- Job: ties a castor beam to the bottom plate of a restaurant delivery robot. Four posts hold each beam, and two castors push up on it.
- Datum: the plate's top face. The beam's underside lies 68 mm above it.
- Plate: 6 mm steel with a 6.6 mm hole on the post's axis.
- Beam: 6 mm steel with the same hole; on the front beam a further 2 mm sheet lies on top.
- Load: the plate hangs from the beam, so the post is pulled. The worst case is 680 N, when the laden robot rocks onto two opposite castors.
- Room: a swivelling castor wheel sweeps to 11 mm from the axis of the nearest posts.
- Indoors, with wet floors below.
- 16,000 a year.

The post is a pulled spacer whose length sets the castors' height, so it needs two square ends and a good thread in each. I saw it to 68 mm from 14 mm hexagon bar. The flats take a spanner while the screws are tightened. The corners reach 8.1 mm from the axis, inside the 11 mm that the castor leaves.

Both ends are tapped M6, 15 mm deep, and drilled to 19 mm. An M6×16 screw then engages 10 mm through the plate, and 8 mm where the extra sheet lies on the beam, without bottoming. The bar stays solid in between. At the thread the section is 170 − 28 = 142 mm², so 680 N gives about 5 MPa.

Free-cutting steel suits 32,000 tapped holes a year, and zinc plating protects it from the wet floor. The two ends are alike, so the post can't be fitted upside down.

The part in FreeCAD (millimetres):

```python
"""Castor post."""

import math

import FreeCAD as App
import Part
from FreeCAD import Vector

PLATE_Z = 26
PLATE_T = 6
PLATE_TOP = PLATE_Z + PLATE_T
POST_AF = 14
CASTOR_H = 100
BEAM_POST_L = CASTOR_H - PLATE_TOP
POST_THREAD = (15, 19)
UP = Vector(0, 0, 1)
DOWN = Vector(0, 0, -1)


def stepped(at, way, d, length, core, deep):
    """A blind hole, tapped or reamed to d over a length; below that, the drill and its point."""
    bore = Part.makeCylinder(d / 2, length, at, way)
    drill = Part.makeCylinder(core / 2, deep, at, way)
    point = Part.makeCone(core / 2, 0, 0.3 * core, at + way * deep, way)
    return bore.multiFuse([drill, point]).removeSplitter()


def tapped(at, way, d, thread, deep):
    return stepped(at, way, d, thread, d - {4: 0.7, 5: 0.8, 6: 1}[d], deep)


length = BEAM_POST_L

radius = POST_AF / 2 / math.cos(math.radians(30))
corners = [
    Vector(radius * math.cos(math.radians(60 * i)), radius * math.sin(math.radians(60 * i)), 0)
    for i in range(6)
]
post = Part.Face(Part.makePolygon(corners + [corners[0]])).extrude(Vector(0, 0, length))
post = post.cut(tapped(Vector(0, 0, 0), UP, 6, *POST_THREAD))
post = post.cut(tapped(Vector(0, 0, length), DOWN, 6, *POST_THREAD))

result = post
Part.show(result)
```
